Inside a robot arm's shoulder recess a 42 mm cable conduit slopes down past a cast ledge. Its clamp needs a bracket on that ledge.

Coordinates in mm: x along the conduit as seen from above, y across it with the conduit's middle at 0, z up from the ledge's top face. Two M6 screws come up through the ledge at (110,37) and (132,58), with 6 mm left above it for their threads.

The clamp's foot, 24 by 78, must lie on an upright surface at y −27 that faces the conduit. Its centre is at x 99, z 118. The foot's long side leans 18 degrees from upright, its top towards +x. Its two M6 screws are 62 apart along that side.

As the arm swings, the conduit may tug with 200 N. The bracket should come off with the harness in place. 200 needed a year.

The clamp wants an upright face and the ledge a flat one, so this is an angle: a foot, one fold and an upright. It is laser-cut from 6 mm S235, folded and powder-coated.

The upright is 86 mm wide, from x 40 to 126, and 160 mm high. That just holds the leaning foot of the clamp, whose top corner comes to about z 159. Only the clamp's tapped holes lean; the plate stays square.

The foot reaches from the upright under the conduit to y 70. The outer ledge screw, at x 132, would miss an 86 mm wide foot, so a tab widens it to x 144 there.

A tug of 200 N across the conduit, 118 mm up, gives 24 N m at the fold and about 46 MPa. All four M6 holes are tapped in the plate. The ledge screws come from below, clear of the conduit.

The part in CadQuery (millimetres):

```python
"""Shoulder bracket, drawn from a point on the arm's shoulder axis, which runs along y. The brief's origin lies at (0, -422, -150), and its x is turned 136 degrees from +x, anticlockwise from above."""

import math
import cadquery as cq

BRACKET = 6
LEDGE_TOP = -150
SHOULDER_BRACKET_SCREWS = [(x, -372) for x in (-135, -105)]
CLAMP_HEIGHT = 54
CLAMP_SPOTS = (-31, 31)
SHOULDER_KNEE, SHOULDER_WAY, SHOULDER_DIP = (0, -422, 0), 136, 18  # where the conduit leaves the shoulder's axis; its way from there, in degrees from +x and below level
TAPPED = 6

back, foot, front = -(CLAMP_HEIGHT + BRACKET) / 2, LEDGE_TOP - SHOULDER_KNEE[2], 70
inside, outside = back + BRACKET / 2, back - BRACKET / 2
bend = 1.5 * BRACKET  # inside radius

# The folded plate, with x along the conduit's way
bracket = (
    cq.Workplane("YZ", origin=(40, 0, 0))
    .polyline([
        (front, foot),
        (outside, foot),
        (outside, 10),
        (inside, 10),
        (inside, foot + BRACKET),
        (front, foot + BRACKET),
    ])
    .close()
    .extrude(126 - 40)
)
bracket = bracket.edges(cq.selectors.NearestToPointSelector((83, inside, foot + BRACKET))).fillet(bend)
bracket = bracket.edges(cq.selectors.NearestToPointSelector((83, outside, foot))).fillet(bend + BRACKET)

# The foot's tab
tab = cq.Workplane("XY").box(144 - 125, front - (back + 30), BRACKET, centered=False).translate((125, back + 30, foot))
bracket = bracket.union(tab)

# Clamp holes, square to the dipping conduit
dip = math.radians(SHOULDER_DIP)
clamp_holes = [
    (104 * math.cos(dip) + v * math.sin(dip), -104 * math.sin(dip) + v * math.cos(dip))
    for v in CLAMP_SPOTS
]
bracket = (
    bracket.copyWorkplane(cq.Workplane("XZ", origin=(0, inside, 0)))
    .pushPoints(clamp_holes)
    .circle(TAPPED / 2)
    .cutBlind(BRACKET)
)

bracket = bracket.rotate((0, 0, 0), (0, 0, 1), SHOULDER_WAY).translate(SHOULDER_KNEE)

# Screw holes from the ledge
result = (
    bracket.copyWorkplane(cq.Workplane("XY", origin=(0, 0, LEDGE_TOP)))
    .pushPoints(SHOULDER_BRACKET_SCREWS)
    .circle(TAPPED / 2)
    .cutBlind(BRACKET)
)
```
